- Closes the outer face of a pool robot's wheel and turns with it.
- Datum: wheel axis; h outward from the hull's side face.
- Wheel rim: a ring of 60 posts, each 2.1 mm wide, that end at h 43.5 mm between radii 71 and 76 mm.
- Wheel hooks: five, each 12 mm wide, at 56 mm radius. Their outward barbs reach 56.75 mm radius at h 40 to 40.6 mm.
- Axle screw head: reaches h 41 mm on the axis.
- Track: its inner face runs at 76.5 mm radius, and its guide lugs need the space below h 43.5 mm outside 70 mm radius. Its outer edge lies at h 48.5 mm.
- It is the robot's widest point and takes the knocks from pool walls. It may reach h 60 mm.
- The owner removes it without tools.
- Sun and pool water. 80,000 a year.

Knocks, sun and tool-free removal settle this part. It is an injection-moulded ASA dish, 151 mm across, with a 2.5 mm wall. Its edge rests on the wheel rim and stays 1 mm inside the track.

A large flat face would flex, so five petals are sunk 6 mm into it and five tapered slots 3.5 mm between them. The wall follows these shapes at nearly even thickness, which stiffens the face without thick sections.

A ring inside fits round the wheel's five hooks. A shallow groove in it takes their barbs with about 0.6 mm of catch. Its sloping edge lets them slip out under a pull, whose force by hand has to be tested. The undercut is small enough to strip off the mould core, but the ring can spread only when the steel outside it has drawn back first. So the tool needs two-stage ejection, though no slides. The face ends at h 54.5 mm, well clear of the axle screw.

Edge and petals alone would give the owner nothing to pull on. The rounded edge stands only 6 mm out of the track, and the petals' walls slope open, so fingers slip off both. So two petals that are not neighbours each have a round finger hole through the floor, 24 mm across and centred at 42 mm radius. The wheel leaves 14 to 21 mm of room behind the floor, so a finger of each hand can hook behind the face. A 0.5 mm chamfer takes the sharp edge off the holes where the fingers pull. The holes also let leaves in, which the owner can rinse out once the cover is off.

The model, in build123d:

```python
"""Wheel cover."""

import math
from build123d import *

WALL = 2.5
DRAFT = 0.6
WIDTH = 395
SIDE_X = 143
FACE_H = WIDTH / 2 - SIDE_X
RIM_H = (9.5, 43.5)
HOOK_R = 56
SNAP_H = 40
COVER_R = 75.5
COVER_FACE_R = 67
PETALS, PETAL_DEPTH, SLOT_DEPTH = 5, 6, 3.5
FINGER_D, FINGER_R = 24, 42  # finger holes, and the radius at which they are centred


def outline(points, z=0):
    """A closed wire through corners (x, y) or (x, y, radius)."""
    ends = []
    for before, p, after in zip(points[-1:] + points[:-1], points, points[1:] + points[:1]):
        at = Vector(p[0], p[1], z)
        if len(p) < 3:
            ends.append((at, None, at))
            continue
        u, v = ((Vector(q[0], q[1], z) - at).normalized() for q in (before, after))
        half = math.radians(u.get_angle(v)) / 2
        ends.append((at + u * (p[2] / math.tan(half)), at + (u + v).normalized() * (p[2] / math.sin(half) - p[2]), at + v * (p[2] / math.tan(half))))
    edges = []
    for (a, mid, b), following in zip(ends, ends[1:] + ends[:1]):
        edges += [Edge.make_three_point_arc(a, mid, b)] if mid is not None else []
        edges += [Edge.make_line(b, following[0])] if (following[0] - b).length > 1e-6 else []
    return Wire(edges)


def inset(points, d):
    """The same corners, d further in."""
    way = math.copysign(1, sum(a[0] * b[1] - a[1] * b[0] for a, b in zip(points, points[1:] + points[:1])))
    out = []
    for before, p, after in zip(points[-1:] + points[:-1], points, points[1:] + points[:1]):
        u, v = Vector(p[0] - before[0], p[1] - before[1]).normalized(), Vector(after[0] - p[0], after[1] - p[1]).normalized()
        k = way * d / (1 + u.dot(v))
        radius = [max(p[2] - d * way * math.copysign(1, u.cross(v).Z), 0.3)] if len(p) > 2 else []
        out.append((p[0] - k * (u.Y + v.Y), p[1] + k * (u.X + v.X), *radius))
    return out


def mirrored(half):
    """Corners for x >= 0, and then their mirror images."""
    return half + [(-p[0], *p[1:]) for p in half[::-1] if p[0]]


def sketch(points, z=0, plane=Plane.XY):
    return plane * Face(outline(points, z))


def walled(foot, head):
    """The solid between two outlines, with true planes and cones for walls wherever they allow it."""
    faces = [Face(foot), Face(head)]
    for a, b in zip(foot.edges(), head.edges()):
        if a.geom_type == GeomType.LINE and (a % 0).cross(b % 0).length < 1e-9:
            faces.append(Face(Wire.make_polygon([a @ 0, a @ 1, b @ 1, b @ 0])))
        elif a.geom_type == GeomType.CIRCLE and (a.arc_center - b.arc_center).cross(Vector(0, 0, 1)).length < 1e-7 and abs(a.length / a.radius - b.length / b.radius) < 1e-7:
            faces.append(Face.revolve(Edge.make_line(a @ 0, b @ 0), math.degrees(a.length / a.radius), Axis(a.arc_center, (a @ 0 - a.arc_center).cross(a % 0))))
        else:
            faces.append(Face.make_surface_from_curves(a, b))
    solid = Solid(Shell(faces))
    return solid.fix()


def pad(points, z0, z1, draft=DRAFT, plane=Plane.XY, top=None):
    """An outline at z0, drawn to z1 and narrowing by the draft on its way."""
    if not draft and not top:
        return plane * Solid.extrude(sketch(points, z0), (0, 0, z1 - z0))
    return plane * walled(outline(points, z0), outline(top or inset(points, abs(z1 - z0) * math.tan(math.radians(draft))), z1))


def half_section(points):
    """Radii and heights, ready to revolve about z."""
    return sketch(list(points), 0, Plane.XZ)


def petal(w):
    rim = mirrored([(0, 6.5, 5), (17.5, 32, 30), (21.5, 48, 22), (13.5, 64, 3)])
    floor = mirrored([(0, 26, 12), (11.5, 35, 12), (15, 49, 16), (9, 60, 3)])
    top, low = ([(y, x, r) for x, y, r in inset(p, -w * k)] for p, k in ((rim, 0.9), (floor, 0.6)))
    return pad(top, FACE_H - w * 0.5, FACE_H - PETAL_DEPTH - w, top=low)


def spoke_slot(w):
    rim, floor = [(21, -1, 0.8), (64.5, -7.2, 2.5), (64.5, 7.2, 2.5), (21, 1, 0.8)], [(44, -1, 0.8), (61, -3.8, 1.5), (61, 3.8, 1.5), (44, 1, 0.8)]
    return pad(inset(rim, -w * 0.9), FACE_H - w * 0.5, FACE_H - SLOT_DEPTH - w, top=inset(floor, -w * 0.6))


def finger_hole():
    """A hole through a petal's floor, about its own axis, with a chamfer on the inner edge, where the finger pulls."""
    r, floor = FINGER_D / 2, FACE_H - PETAL_DEPTH
    return Solid.revolve(half_section([(0, floor - WALL - 1), (r + 1.5, floor - WALL - 1), (r, floor - WALL + 0.5), (r, floor + 1), (0, floor + 1)]), 360, Axis.Z)


t, seat, bead = WALL, RIM_H[1], HOOK_R + 0.15
skirt = [(bead - 0.2, FACE_H - 1), (bead, RIM_H[1] + 0.5), (bead + 0.75, SNAP_H + 1), (bead + 0.75, SNAP_H + 0.3), (bead, SNAP_H - 0.1), (bead, SNAP_H - 0.8), (bead + 1, SNAP_H - 4), (bead + 1.8, SNAP_H - 4), (bead + 2.1, FACE_H - 1)]
with BuildPart() as part:
    revolve(half_section([(0, FACE_H), (COVER_FACE_R, FACE_H), (COVER_R - 0.1, FACE_H - 1.5, 4), (COVER_R, seat), (COVER_R - t, seat), (COVER_R - t - 0.1, FACE_H - 1.1 - t, 1.5), (COVER_FACE_R - 0.2, FACE_H - t), (0, FACE_H - t)]), Axis.Z)
    revolve(half_section(skirt), Axis.Z)
    with PolarLocations(0, PETALS):
        add(petal(t))
    with PolarLocations(0, PETALS, 180 / PETALS):
        add(spoke_slot(t))
    with PolarLocations(0, PETALS):
        add(petal(0), mode=Mode.SUBTRACT)
    with PolarLocations(0, PETALS, 180 / PETALS):
        add(spoke_slot(0), mode=Mode.SUBTRACT)
    add([Rot(0, 0, 360 / PETALS * k) * Pos(FINGER_R, 0) * finger_hole() for k in (0, 2)], mode=Mode.SUBTRACT)  # in two petals that are not neighbours

result = part.part
```
